Three live switch arms must move as one, yet stay insulated from each other at 1000 V. This bar joins them and carries the pull ring. Lengths are from its centre.

- Arms: steel tabs 22 mm wide on the underside at -80, 0 and 80 mm, each held by an M6 screw from above. Head and spring washer are 5.6 mm high and live.
- Ring: a metal foot 96 x 22 mm, 5.2 mm above the top face, held by M6 screws at ±40 mm.
- At least 8 mm of air and 14 mm of surface path between live parts and the foot.
- 250 N at the ring, all taken by one outer arm if that pole sticks.
- Indoor air from -25 to 40 °C, near warm copper.
- 3,000 a year.

A straight bar needs no mould, so at 3,000 a year I saw it from fabric-phenolic laminate, which insulates and takes a thread. It is 186 x 30 x 20 mm with 1 mm chamfers.

The middle screw lies right under the ring's foot. Sunk 7 mm like the outer two, its head would be 1.4 + 5.2 = 6.6 mm from the foot, which is too close. Its counterbore is therefore 15 mm deep. That gives 14.6 mm of air and leaves 5 mm of laminate under the head. All counterbores are 16 mm wide, enough for a socket.

The ring's screws go into M6 threads through the full 20 mm.

If one outer arm holds everything, the moment there is 125 x 40 + 125 x 120 = 20 N m. Counting only the 14 mm of width beside the counterbore, that is 21 MPa.

CAD program (build123d, mm):

```python
"""Crossbar."""

from build123d import *

PITCH = 80  # pole to pole
POLES = (-PITCH, 0, PITCH)
M6, M6_CLEAR = 6, 6.6
CROSSBAR_L, CROSSBAR_W, CROSSBAR_T, CROSSBAR_EDGE = 186, 30, 20, 1
SINK_D, SINK_DEPTHS = 16, (7, 15, 7)  # the ring foot stands on nuts, 14.6 in air from the live middle screw
RING_SCREWS = PITCH
ON_FLOOR = (Align.CENTER, Align.CENTER, Align.MIN)

with BuildPart() as bar:
    Box(CROSSBAR_L, CROSSBAR_W, CROSSBAR_T, align=ON_FLOOR)
    chamfer(bar.edges().filter_by(Axis.Z, reverse=True), CROSSBAR_EDGE)
    for x, depth in zip(POLES, SINK_DEPTHS):
        with Locations((x, 0, CROSSBAR_T)):
            CounterBoreHole(M6_CLEAR / 2, SINK_D / 2, depth)
    with GridLocations(RING_SCREWS, 0, 2, 1):
        Hole(M6 / 2)  # tapped M6

result = bar.part
```
